Drive wheel body for a floor robot, two per robot, 100,000 a year.

Measure from the wheel's inner face, outward positive. A soft TPE tyre, 17 mm wide, is moulded straight onto it; its inside is 57.6 mm across at the inner face and 57.3 mm at the outer. The steel axle comes from the inner side. It is 4 mm thick up to 8.4 mm, then 3.6 mm with a knurl, and ends at 14.9 mm. The wheel must hold on that thinner end by itself. Round the axle, a bearing boss 12.4 mm across ends at 0.2 mm; don't rub on it.

The wheel carries up to 15 N and passes a peak torque of 0.4 N m. It runs through dust, hair and damp, and its outer side is seen when the robot is lifted.

The torque is small for the size, so a thin moulding will do, in PA6 and not ABS, as the hub shows below. Rim and outer disc are both 2 mm thick, and the disc closes the outer side against hair. Six ribs, 1.5 mm thick and 11 mm deep, tie hub to rim behind it, with 1 mm radii at their roots. Everything opens to the inner side, so the mould needs no slides.

The hub is 9 mm across and starts at 0.7 mm, which leaves 0.5 mm to the bearing boss. Its bore is stepped. The first part, just over 4 mm, guides the axle; the last 7 mm are 3.52 mm wide and grip the knurl. At 0.4 N m the force there is 0.4 / 0.0018 = 222 N. Spread over about 5.5 mm of knurl, or 62 mm², that is 3.6 N/mm², which PA6 bears easily. The press itself is the harder load: it stretches the bore by up to 0.08 mm in 3.52 mm, or 2.3%, and the stretch stays. ABS yields at about 2% and stands no more than about 1% for years, so an ABS hub would be likely to craze and split. PA6 yields only at about 4% when dry, and later once it has taken up moisture, and it eases under a lasting stretch instead of crazing. In room air it grows by about 0.6%, or 0.02 mm at the bore, which leaves most of the press. The mould is cut for PA6's shrinkage, so that the finished sizes hold, and the tyre's designer is asked for a TPE grade that bonds to PA6.

The bore stops 1.6 mm short of the outer face, so no axle end shows.

The part in FreeCAD (millimetres):

```python
"""Wheel. z runs outward from its inner face."""

import math
import FreeCAD as App
import Part
from FreeCAD import Vector

STEEP = 0.55  # degrees: on tall ribs and posts
THIN = 2.0
CORNER_R = 1
FINE_W, COARSE_W, GEAR_GAP = 3.5, 5.5, 0.5
LEVEL_1 = THIN + GEAR_GAP  # heights in the gear case behind the wheel; on the same scale the wheel's inner face is at WHEEL_Z
LEVEL_2 = LEVEL_1 + FINE_W + GEAR_GAP
LEVEL_3 = LEVEL_2 + FINE_W + GEAR_GAP
BOX_RIM = LEVEL_3 + COARSE_W + GEAR_GAP
BOX_H = BOX_RIM + THIN
RIM_R = 28.8
WHEEL_W = 17
WHEEL_Z = 20.6
SPOKES = 6
AXLE_D = 4
BUSH_L = 4
BUSH_LEVELS = (1.8, BOX_H - 1.7)
AXLE_END_D = 3.6
KNURL_PRESS, GRIP, WHEEL_FLOOR = 0.08, 7, WHEEL_W - 1.6  # the wheel is pressed onto the axle's knurl; PA6 bears the stretch, ABS would split


def tan(degrees):
    return math.tan(math.radians(degrees))


def peg(z0, z1, tip, draft=STEEP):
    """Round boss or cored hole from z0, narrowing to the diameter tip at z1."""
    high = abs(z1 - z0)
    return Part.makeCone(tip / 2 + high * tan(draft), tip / 2, high, Vector(0, 0, z0), Vector(0, 0, z1 - z0))


def spoke(x0, x1, width, z0, z1):
    """A rib along x, width wide at its root z0 and narrowing toward z1. Its ends are buried in the hub and the rim."""
    root = width / 2
    tip = root - abs(z1 - z0) * tan(STEEP)
    profile = Part.makePolygon([
        Vector(x0, -root, z0),
        Vector(x0, root, z0),
        Vector(x0, tip, z1),
        Vector(x0, -tip, z1),
        Vector(x0, -root, z0),
    ])
    return Part.Face(profile).extrude(Vector(x1 - x0, 0, 0))


def wheel_outside():
    return peg(0, WHEEL_W, 2 * RIM_R - 0.3)


hub = BUSH_LEVELS[1] + BUSH_L + 0.5 - WHEEL_Z
wheel = wheel_outside()
wheel = wheel.cut(peg(0, WHEEL_W - THIN, 2 * (RIM_R - THIN) - 0.3))
rib = spoke(4, RIM_R - 1, 1.5, WHEEL_W - THIN, 4)
ribs = [rib.rotated(Vector(0, 0, 0), Vector(0, 0, 1), i * 360 / SPOKES) for i in range(SPOKES)]
wheel = wheel.fuse([peg(WHEEL_W - THIN, hub, 9)] + ribs).removeSplitter()

# inside corners: around the floor between the spokes, and up the spokes' ends
corners = [e for e in wheel.Edges if WHEEL_W / 2 + 0.5 < e.CenterOfMass.z < WHEEL_W - THIN / 2]
wheel = wheel.makeFillet(CORNER_R, corners)

step = WHEEL_FLOOR - GRIP
wheel = wheel.cut([
    Part.makeCylinder((AXLE_END_D - KNURL_PRESS) / 2, GRIP, Vector(0, 0, step)),
    peg(hub, step, AXLE_D + 0.02),
    peg(hub, hub + 0.5, AXLE_D + 0.1, 45),
])

result = wheel
Part.show(result)
```
